The last link of a model excavator arm consists of two side plates. At its front end they need a tie across their lower edges, which must come off when pupils change tools.

- The side plates are 3 mm thick, with middle planes 21.5 mm apart.
- Datum: the centre of a 3 x 3 mm tab that stands down from each lower edge; x is forward.
- At x = 5.5 mm each edge has a slot that holds an M3 nut, for a screw from below.
- Load: 75 g in the bucket, up to 20 mm off the middle, twists the pair with about 15 N mm. Knocks in use come on top.
- Indoors. One in each arm, 3,000 arms a year.

Since the tie must come off, it is held by the two screws and not by glue. The tabs locate it, so the screws only clamp.

I cut it from 3 mm MDF by laser, which gives the tab holes their square corners. They are 3.2 x 3.2 mm and the screw holes 3.2 mm. Both lie on the side plates' middle planes, at 10.75 mm from the centre line.

The plate is 29.5 mm wide, so 2.4 mm of wood remains outside each tab hole. It is 15 mm long, from 4.5 mm behind the tabs to 10.5 mm ahead. Between each tab hole and its screw hole there is 2.3 mm, enough for a twist of 15 N mm. The corners are rounded to 2 mm.

CAD program (CadQuery, mm):

```python
"""Nose plate. x counts from the link's pivot on the boom, 76.5 mm behind the brief's datum; y = 0 is midway between the side plates."""

import cadquery as cq

T = 3
FIT = 0.2  # slot over tab
SLOT = T + FIT
PIVOT_D = 3.2
STICK_IN = 18.5
NOSE_BOLT = 82
NOSE_END = 87
NOSE_TAB_X, NOSE_TAB = 76.5, 3

half = STICK_IN / 2 + T + 2.5
side = (STICK_IN + T) / 2

plate = (
    cq.Workplane("XY")
    .moveTo((72 + NOSE_END) / 2, 0)
    .rect(NOSE_END - 72, 2 * half)
    .extrude(T)
    .edges("|Z")
    .fillet(2)
)
slots = (
    cq.Workplane("XY")
    .pushPoints([(NOSE_TAB_X, -side), (NOSE_TAB_X, side)])
    .rect(NOSE_TAB + FIT, SLOT)
    .extrude(T)
)
bolts = (
    cq.Workplane("XY")
    .pushPoints([(NOSE_BOLT, -side), (NOSE_BOLT, side)])
    .circle(PIVOT_D / 2)
    .extrude(T)
)

result = plate.cut(slots).cut(bolts)
```
